Join a turning hub to the frame of a vacuum head below it. Datum: the turning axis, x across the head, y along it.

- **Hub, above:** a 150 flange with a 50 spigot 4 long, then a 48 nose that reaches 35 below the flange. Five M10 threads lie on a 132 circle, the first at 18 degrees from x.
- **Frame, below:** two slotted aluminium beams 40 wide, along y at x = ±230, for M8 slot nuts.
- **Also on top, screwed from below:** two stop pins, M10, at (±105.2, -32.3); two switch cams, M6, at (±133, 2.3) and (±125.8, -43.3).
- **Cable clip:** M4 at (-170, 0).

Head and sheet together weigh 185 kg and are lifted at 3 m/s². The turn motor gives up to 384 N m. Every kilogram here is lifted and turned in each cycle. We build 30 heads a year.

The load is 185 x (9.81 + 3) = 2.4 kN in the middle of a 460 mm span, which bends the plate with at most 272 N m. A plate 300 mm long in y and 15 mm thick, less the centre bore and one hub hole, has about 8,960 mm³ there. That gives 30 MPa, low for 6061-T6.

Aluminium keeps the plate near 6 kg. A steel plate of even 10 mm would weigh about 12.

It is 500 mm wide, flush with the beams' outer sides. Four screws to each beam, at y = ±40 and ±120, spread the turning torque.

The outline is laser-cut and the holes are drilled in a jig. Only the 50 mm centre is bored to fit, because the hub's spigot centres the head there; the nose passes through the same hole.

The model, in OpenSCAD:

```openscad
// Head plate.

$fn = 96;

function row(pitch, count, middle = 0) =
    [for (k = [0 : count - 1]) middle + (k - (count - 1) / 2) * pitch];

function ring(d, count, start = 0, x = 0, y = 0) =
    [for (k = [0 : count - 1])
        let (t = start + 360 * k / count)
        [x + d / 2 * cos(t), y + d / 2 * sin(t)]];

CLEAR = [[4, 4.5], [5, 5.5], [6, 6.6], [8, 9], [10, 11], [12, 13.5], [16, 18]];  // ISO 273, medium, but for M16, where that has 17.5
PLATE_T = 15;
HEAD_CLIP = [-170, 0];
HEAD_TURN = 90;
HUB_PILOT = 50;
HUB_BOLTS = ring(132, 5, 18);
TURN_STOP_R = 110;
TURN_OVERRUN = 4;
TURN_PIN_D = 20;
SLEEVE_D = 30;
TURN_PIN_ANGLE = HEAD_TURN + TURN_OVERRUN + 2 * asin((TURN_PIN_D + SLEEVE_D) / (4 * TURN_STOP_R));
TURN_PINS = [for (side = [-1, 1]) ring(2 * TURN_STOP_R, 1, 90 + side * TURN_PIN_ANGLE)[0]];
// a cam on the head meets a slow-down switch in the wrist so many degrees before each end
TURN_SWITCH_R = 133;
TURN_SLOW = 25;
TURN_CAM_ANGLE = 32;
TURN_CAM_SCREWS = row(20, 2);
TURN_CAMS = row(2 * (HEAD_TURN - TURN_SLOW) + TURN_CAM_ANGLE, 2, -90);
HEAD_CAM_HOLES = [for (cam = TURN_CAMS, turn = TURN_CAM_SCREWS) ring(2 * TURN_SWITCH_R, 1, cam + turn)[0]];
PROFILE = 40;
BEAM_APART = 460;
HEAD_PLATE = [BEAM_APART + PROFILE, 300];
HEAD_PLATE_HOLES = [for (x = row(BEAM_APART, 2), y = row(80, 4)) [x, y]];
eps = 0.1;

// Through holes.
module holes(places, d) {
    for (p = places)
        translate([p[0], p[1], -eps])
            cylinder(d = d, h = PLATE_T + 2 * eps);
}

module panel(size, t, corner = 5) {
    linear_extrude(height = t)
        offset(r = corner)
            offset(delta = -corner)
                square(size, center = true);
}

difference() {
    panel(HEAD_PLATE, PLATE_T, 10);
    holes([[0, 0]], HUB_PILOT);
    holes(concat(HUB_BOLTS, TURN_PINS), lookup(10, CLEAR));
    holes(HEAD_PLATE_HOLES, lookup(8, CLEAR));
    holes(HEAD_CAM_HOLES, lookup(6, CLEAR));
    holes([HEAD_CLIP], 4);
}
```
